- Slow half of a compound gear in a joint servo. It turns on a fixed, hardened 1.5 mm h6 pin, in grease.
- Datum: the rear thrust face, z = 0. The front thrust face is at z = 4.6.
- Drives a steel wheel at z = 0.1 to 2.6: 48 teeth, module 0.3, 25° pressure angle, profile shift −0.4, axis 8.7 mm away. Ratio 4.8.
- Carries and is driven by a brass wheel 1.5 mm wide, at z = 3.0 to 4.5, which must not slip.
- 0.19 N m at stall, which recurs often; 820 rpm unloaded.
- Quantity: 30,000 a year.

Ten teeth of module 0.3 give a pitch radius of 1.5 mm, so the stall puts 0.19 / 0.0015 = 127 N, before friction, on a 2.5 mm face. The bore takes much of the core: 1.53 mm inside a 2.49 mm root circle leaves a rim of 0.48 mm. With that thin rim the fillet stress is estimated at about 700 MPa, still to be tested. Brass and phosphor bronze yield well below that, so the part is 42CrMo4, hobbed soft and then hardened through.

The bore is too fine to grind cheaply. It is reamed before the quench and gauged after it, with 0.03 mm of play on the pin to absorb the movement.

Teeth are hobbed over the full 4.4 mm. At the front 1.5 mm they are turned down to 3.2 mm, and the brass wheel sits on these stubs. Their flanks carry the torque, so the wheel needs only a light press.

The model, in CadQuery:

```python
"""Second pinion, wheel end up. Its rear end is at z = 0 here, which is z = 0.1 in the brief."""

from math import acos, cos, degrees, pi, radians, sin, tan
import cadquery as cq


class Teeth:
    def __init__(self, count, module, shift, addendum=1, pressure=20, backlash=0.015):
        self.count = count
        self.module = module
        self.shift = shift
        self.addendum = addendum
        self.pressure = pressure
        self.backlash = backlash  # how much thinner each tooth is cut

    @property
    def pitch_r(self):
        return self.count * self.module / 2

    @property
    def tip_r(self):
        return self.pitch_r + (self.addendum + self.shift) * self.module

    @property
    def root_r(self):
        return self.pitch_r + (self.shift - 1.25) * self.module


SHIFT, SHORT_TIP, ROOT_BLEND = 0.5, 0.9, 0.4
PINION_1 = Teeth(9, 0.3, SHIFT, SHORT_TIP)
STOUT, CLOSE, THIRD_SHIFT, LAST_SHIFT = 25, 0.01, 0.4, 0.3
PINION_2 = Teeth(10, 0.3, THIRD_SHIFT, SHORT_TIP, STOUT, CLOSE)
PINION_3 = Teeth(10, 0.5, LAST_SHIFT, SHORT_TIP, STOUT, CLOSE)
WHEEL_1_Z, PINION_1_Z = (6.9, 7.9), (6.9, 13)
WHEEL_2_Z, PINION_2_Z = (11.3, 12.8), (8.4, 12.8)
WHEEL_3_Z, PINION_3_Z = (8.4, 10.9), (1.5, 10.9)
WHEEL_Z = (WHEEL_1_Z, WHEEL_2_Z, WHEEL_3_Z)
PINIONS, PINION_Z = (PINION_1, PINION_2, PINION_3), (PINION_1_Z, PINION_2_Z, PINION_3_Z)
STUB_D = (2.9, 3.2, 5.4)
LEAD_IN = 0.15
PIN_D = (1.2, 1.5, 2)
PIN_PLAY = (0.03, 0.03, 0.02)


def polar(radius, angle):
    return cq.Vector(radius * cos(radians(angle)), radius * sin(radians(angle)), 0)


def half_tooth(teeth, radius):
    """Half the angle that an involute tooth spans at that radius; under the base circle its flank is radial."""
    pressure = radians(teeth.pressure)
    roll = acos(min(teeth.pitch_r * cos(pressure) / radius, 1))
    thickness = teeth.module * (pi / 2 + 2 * teeth.shift * tan(pressure)) - teeth.backlash
    return degrees(thickness / (2 * teeth.pitch_r) + tan(pressure) - pressure - tan(roll) + roll)


def toothed(teeth):
    """The outline of a spur gear, with a tooth on +X. The flanks curve into the roots, as the hob leaves them."""
    tip, root, pitch = teeth.tip_r, teeth.root_r, 360 / teeth.count
    start = max(root + ROOT_BLEND * teeth.module, teeth.pitch_r * cos(radians(teeth.pressure)))
    flank = (start, 0.6 * start + 0.4 * tip, tip)

    def at(radius, side):
        return polar(radius, side * half_tooth(teeth, radius))

    heel = half_tooth(teeth, start) + degrees(0.7 * ROOT_BLEND * teeth.module / root)

    def blend(side):
        return cq.Edge.makeTangentArc(at(start, side), at(start, side) * -1, polar(root, side * heel))

    tooth = [
        blend(-1),
        cq.Edge.makeThreePointArc(*[at(radius, -1) for radius in flank]),
        cq.Edge.makeThreePointArc(at(tip, -1), at(tip, 0), at(tip, 1)),
        cq.Edge.makeThreePointArc(*[at(radius, 1) for radius in reversed(flank)]),
        blend(1),
        cq.Edge.makeThreePointArc(*[polar(root, angle) for angle in (heel, pitch / 2, pitch - heel)]),
    ]
    return cq.Wire.assembleEdges(
        [
            edge.rotate(cq.Vector(0, 0, 0), cq.Vector(0, 0, 1), k * pitch)
            for k in range(teeth.count)
            for edge in tooth
        ]
    )


def length(span):
    return span[1] - span[0]


def stub_length(stage):
    """How much of a pinion is turned down for its wheel, which is pressed on flush."""
    return length(WHEEL_Z[stage])


def pinion(teeth, long, bore, stub_d=None, stub=0):
    """A pinion hobbed from end to end; at its top the teeth are turned down to a stub that takes the wheel."""
    gear = cq.Workplane("XY").newObject([toothed(teeth)]).toPending().extrude(long)
    if stub:
        gear = gear.cut(
            cq.Workplane("XY", origin=(0, 0, long))
            .circle(teeth.tip_r + 1)
            .circle(stub_d / 2)
            .extrude(-stub)
        )
    return gear.faces(">Z").workplane(origin=(0, 0, long)).cskHole(bore, bore + 2 * LEAD_IN, 90)


stage = 1

result = pinion(PINIONS[stage], length(PINION_Z[stage]), PIN_D[stage] + PIN_PLAY[stage], STUB_D[stage], stub_length(stage))
```
